- Air drives this part to lock and release a tool on a robot's wrist. Datum: mating face z = 0, tool toward +z.
- Cylinder: 25 mm bore, front stop z −6.6, floor z −20.5; 22×1.5 O-ring. Air also enters at the floor.
- Guide: 12 mm ground bore from z −6.6 to 12, with a 12×1.5 O-ring at z −4.
- Four 7 mm balls at z 6.2 move radially. Locked, their centres are 9.0 mm off the axis; released, 7.1 mm or less, but still supported.
- At 0.5 MPa the balls need 900 N outward in all, reckoned without friction. While they lift the tool, at 8.0 mm, they need 135 N.
- If the air fails, the tool's weight pushes the balls inward; they must stay beyond 8.7 mm.
- At least 0.8 mm of travel is left at lock, for wear.
- Nothing beyond z 13. Greased, 0.7 MPa at most. 800 a year.

Piston, rod and cam are one piece, so no joint can work loose. The balls press on points, which asks for about 60 HRC: 100Cr6, turned, induction hardened on rod and cam, and ground there in one setting.

The locking cone stands at 15°. The piston's 245.4 N becomes 245.4 / tan 15° = 916 N on the balls before friction. Greased, with a friction coefficient of 0.1 (5.7°), about 245.4 / tan 20.7° = 650 N reaches them. In front of the cone lie a 10.55 mm waist, a 7° reverse taper and a crest. Without air the balls settle in the waist at 8.83 mm and must climb 0.05 mm to get out. The crest is rounded to 2 mm because loaded balls slide over it.

The 30° lead cone at the tip lifts the tool with 135 × tan 30° = 78 N before friction. It stays under the balls at release, when they rest at 6.95 mm. Stroke is 7.5 mm, of which 1.3 mm remains at lock, or about 0.9 mm once play and give are taken up. The 11.96 mm rod runs in the guide. A 1.2 mm boss on the back keeps a gap at the floor for the air.

The model, in build123d:

```python
"""Piston."""

from math import cos, radians, sin, tan
from build123d import *

EDGE = 0.3  # edge break and lead-in
BORE = 25
SEAL_GROOVE_W = 2
SEAL_GLAND = 1.25
PISTON_T, PISTON_LAND, PISTON_PLAY, PISTON_BOSS_D, PISTON_BOSS_H = 5.2, 2, 0.2, 12, 1.2
CAGE_BORE = 12
CAGE_NECK_Z = -6.6
BALL_D = 7
BALL_Z = 6.2
BALL_LOCKED = 9
CAM_TIP_D = 7.4
LEAD_ANGLE, SAFETY_ANGLE, LOCK_ANGLE = 30, 7, 15
CREST_D, CREST_R, WAIST_D, ROD_PLAY, ROD_ROOT = 10.9, 2, 10.55, 0.04, 0.5
WEDGE = 1.3  # with a tool on, the cam wedges this far short of its stop, less 0.4 for the balls' play and give
ROD_R = (CAGE_BORE - ROD_PLAY) / 2
TOUCH_R, TOUCH_Z = BALL_LOCKED - BALL_D / 2 * cos(radians(LOCK_ANGLE)), BALL_Z - BALL_D / 2 * sin(radians(LOCK_ANGLE))
ROD_END = TOUCH_Z - (ROD_R - TOUCH_R) / tan(radians(LOCK_ANGLE))
WAIST_Z = TOUCH_Z + (TOUCH_R - WAIST_D / 2) / tan(radians(LOCK_ANGLE))
CREST_Z = WAIST_Z + (CREST_D - WAIST_D) / 2 / tan(radians(SAFETY_ANGLE))
CAM_TIP = CREST_Z + (CREST_D - CAM_TIP_D) / 2 / tan(radians(LEAD_ANGLE))
PISTON_FRONT = CAGE_NECK_Z - WEDGE
PISTON_SEAL_Z = PISTON_FRONT - PISTON_LAND - SEAL_GROOVE_W / 2
PISTON_BACK = PISTON_FRONT - PISTON_T - PISTON_BOSS_H


def half_section(points, *rounds):
    """The sketch of a turned piece, from (radius, z) corners; rounds are (corner, radius)."""
    with BuildSketch(Plane.XZ) as section:
        with BuildLine():
            Polyline(*points, close=True)
        make_face()
        for corner, radius in rounds:
            fillet(section.vertices().sort_by_distance((*corner, 0))[0], radius)
    return section.sketch


rim, root, back = (BORE - PISTON_PLAY) / 2, BORE / 2 - SEAL_GLAND, PISTON_FRONT - PISTON_T
crest, foot = (CREST_D / 2, CREST_Z), (ROD_R, PISTON_FRONT)
section = half_section([(0, CAM_TIP), (CAM_TIP_D / 2, CAM_TIP), crest, (WAIST_D / 2, WAIST_Z), (ROD_R, ROD_END), foot,
                        (rim - EDGE, PISTON_FRONT), (rim, PISTON_FRONT - EDGE),
                        (rim, PISTON_SEAL_Z + SEAL_GROOVE_W / 2), (root, PISTON_SEAL_Z + SEAL_GROOVE_W / 2),
                        (root, PISTON_SEAL_Z - SEAL_GROOVE_W / 2), (rim, PISTON_SEAL_Z - SEAL_GROOVE_W / 2),
                        (rim, back + EDGE), (rim - EDGE, back), (PISTON_BOSS_D / 2, back), (PISTON_BOSS_D / 2, PISTON_BACK), (0, PISTON_BACK)],
                       (crest, CREST_R), (foot, ROD_ROOT))
with BuildPart() as piston:
    revolve(section, Axis.Z)

result = piston.part
```
